- Holds the electronics inside a bought plastic storage box.
- Datum: centre of the box floor, x across, y along. Clear inside: 269 x 306 mm, corner radius 20 mm. The floor is 2 mm thick.
- From below, M4 x 6 screws come through the floor at x ±105, y ±123.
- Interface board on 7 mm spacers: M3 x 12 screws at x -90 and 0, y -90 and -20; board 1.6 mm thick.
- USB hub: M3 x 6 screws at x 28 and 112, y -85. Converter: the same at x -32 and 52, y 70. Their feet are 2.5 mm thick.
- No screw may press on the box floor.
- Load: under 0.5 kg of equipment, shaken on pavements.
- Build rate: one a year.

The box floor is too thin to hold threads, so the plate has to hold them all. I use 4 mm 5052-H32 sheet, laser-cut, then drilled and tapped in a jig.

The screws settle the thickness. An M4 x 6 passes 2 mm of floor and fills the remaining 4 mm of thread, ending level with the top. The M3 x 6 screws reach 3.5 mm into the plate and the M3 x 12 reach 3.4 mm, so neither touches the floor. In 3 mm sheet both would come through and push on the plastic.

The outline is 240 x 276 mm. That leaves about 15 mm to the walls on every side for lowering the plate in, and 6.5 mm of metal beyond the outermost M3 hole. The corners have a 20 mm radius like the box. There are four M4 and eight M3 threads, all through holes, so chips fall out when tapping.

The model, in build123d:

```python
"""Chassis plate."""

from math import acos, sin, tan
from build123d import *

def corners(x, y, centre=(0, 0)): return [(centre[0] + i * x, centre[1] + j * y) for i, j in ((1, 1), (-1, 1), (-1, -1), (1, -1))]


CHASSIS, CHASSIS_SCREWS = (240, 276, 4), corners(105, 123)
INTERFACE_AT = (-45, -55)
INTERFACE_HOLES = corners(45, 35)
HUB_AT, SUPPLY_AT, UNIT_HOLES = (70, -85), (10, 70), (-42, 42)


def path_of(points, closed=True, chamfer=False):
    """A wire through (x, y) or (x, y, r) corners, rounded or chamfered by r."""
    edges, ends = [], []
    for k, p in enumerate(points):
        here, r = Vector(*p[:2]), p[2] if len(p) > 2 else 0
        if not r or (not closed and k in (0, len(points) - 1)):
            ends.append((here, here))
            continue
        back, on = ((Vector(*points[i % len(points)][:2]) - here).normalized() for i in (k - 1, k + 1))
        half = acos(back.dot(on)) / 2
        setback = r if chamfer else r / tan(half)
        a, b = here + back * setback, here + on * setback
        edges.append(Edge.make_line(a, b) if chamfer else Edge.make_three_point_arc(a, here + (back + on).normalized() * (r / sin(half) - r), b))
        ends.append((a, b))
    runs = zip(ends, ends[1:] + ends[:1] if closed else ends[1:])
    return Wire(edges + [Edge.make_line(a[1], b[0]) for a, b in runs if (a[1] - b[0]).length > 1e-6])


def outline(points, chamfer=False):
    face = Face(path_of(points, chamfer=chamfer))
    return face if face.normal_at().Z > 0 else -face


def oblong(x0, x1, y0, y1, r=0):
    return outline([(x0, y0, r), (x1, y0, r), (x1, y1, r), (x0, y1, r)])


def slab(face, start, end, plane=Plane.XY, mode=Mode.ADD):
    extrude(plane.offset(start) * face, end - start, dir=plane.z_dir, mode=mode)


def rounds(spots, d, start, end, plane=Plane.XY, mode=Mode.ADD):
    with Locations(*[plane.location * Pos(x, y, (start + end) / 2) for x, y in spots]):
        Cylinder(d / 2, abs(end - start), mode=mode)


def holes(spots, d, start=-1500, end=1500, plane=Plane.XY):
    rounds(spots, d, start, end, plane, Mode.SUBTRACT)


BOARD_SCREWS = [(x + INTERFACE_AT[0], y + INTERFACE_AT[1]) for x, y in INTERFACE_HOLES]
BOX_UNIT_SCREWS = [(at[0] + x, at[1]) for at in (HUB_AT, SUPPLY_AT) for x in UNIT_HOLES]

with BuildPart() as plate:
    slab(oblong(-CHASSIS[0] / 2, CHASSIS[0] / 2, -CHASSIS[1] / 2, CHASSIS[1] / 2, 20), 0, CHASSIS[2])
    holes(CHASSIS_SCREWS, 4)
    holes(BOARD_SCREWS + BOX_UNIT_SCREWS, 3)

result = plate.part
```
